- Closes an access hole in the side of a robot's wrist casting. The hole serves the casting's core and is rarely opened again.
- Datum: the hole's axis and the machined face round it.
- Hole: 66 mm bore, 16 mm deep. The face round it is about 88 mm across.
- The casting is aluminium and gets hot in use, to about 70 °C.
- Behind the hole lies a dry hollow; there is no oil and no pressure.
- The wrist rolls and swings fast, so the part must not work loose.
- Weld spatter, dust and splashes outside.
- 400 a year.

With no pressure behind it, the hole needs only a plug that stays put, so I leave out screws and press it in. The cap is turned from 6061-T6 bar and painted. Being aluminium like the casting, it keeps its grip when both get hot.

The spigot is 66.09 mm across and 10 mm long, 0.09 mm over the bore. Even if the cap took all of that, the stress would be 0.09 / 66 × 70,000 = 95 MPa, well below yield. A 56 mm recess, 8 mm deep, leaves a 5 mm ring that gives a little as it goes in, and saves weight.

A flange 86 mm across and 4 mm thick stops on the machined face and covers the joint. Sealant under it keeps splashes out.

The part in build123d (millimetres):

```python
"""Gear cap."""

import math
from collections import namedtuple
from build123d import *

Seat = namedtuple("Seat", "face d depth lead", defaults=(0.8,))  # a bore with its lead-in
Turned = namedtuple("Turned", "start outside inside", defaults=((),))  # steps of (diameter, the z where it ends)
EDGE = 0.5  # chamfer on turned edges
X, Y, Z = Vector(1, 0, 0), Vector(0, 1, 0), Vector(0, 0, 1)


def facing(out, x=0, y=0, z=0, along=None):
    """A face through (x, y, z) that looks along out."""
    return Plane((x, y, z), x_dir=along or (Z if abs(out.X) > 0.99 else X), z_dir=out)


FORK_NEAR = -115
A5_CROSS_X = 253
GEAR_CAP_SEAT = Seat(facing(-Y, A5_CROSS_X, FORK_NEAR - 1), 66, 16)
GEAR_CAP = Turned(-10, ((GEAR_CAP_SEAT.d + 0.09, 0), (86, 4)), ((56, -2), (0, 4)))


def outline(points):
    """A polygon; a third number rounds that corner."""
    with BuildSketch(mode=Mode.PRIVATE) as sketch:
        Polygon(*[p[:2] for p in points], align=None)
        for p in (p for p in points if len(p) > 2):
            fillet(sketch.vertices().sort_by_distance(p[:2])[0], p[2])
    return sketch.face()


def contour(start, steps, inside=False):
    """The (radius, z) along turned steps, with each outer edge chamfered."""
    way, points = (-1 if inside else 1), []
    for k, (d, end) in enumerate(steps):
        for z, along, other in ((steps[k - 1][1] if k else start, 1, k - 1), (end, -1, k + 1)):
            fall = way * (d - steps[other][0]) / 2 if 0 <= other < len(steps) else EDGE
            c = min(EDGE, fall) if d and fall > 0 else 0
            points += [(d / 2 - way * c, z), (d / 2, z + along * c)][::along] if c else [(d / 2, z)]
    return [p for k, p in enumerate(points) if not k or math.dist(p, points[k - 1]) > 1e-6]


def turned(piece):
    """The half section of a turned piece."""
    outside = contour(piece.start, piece.outside)
    inside = contour(piece.start, piece.inside or ((0, outside[-1][1]),), True)
    return Plane.XZ * outline(outside + inside[::-1])


with BuildPart() as cap:
    revolve(turned(GEAR_CAP))

result = cap.part
```
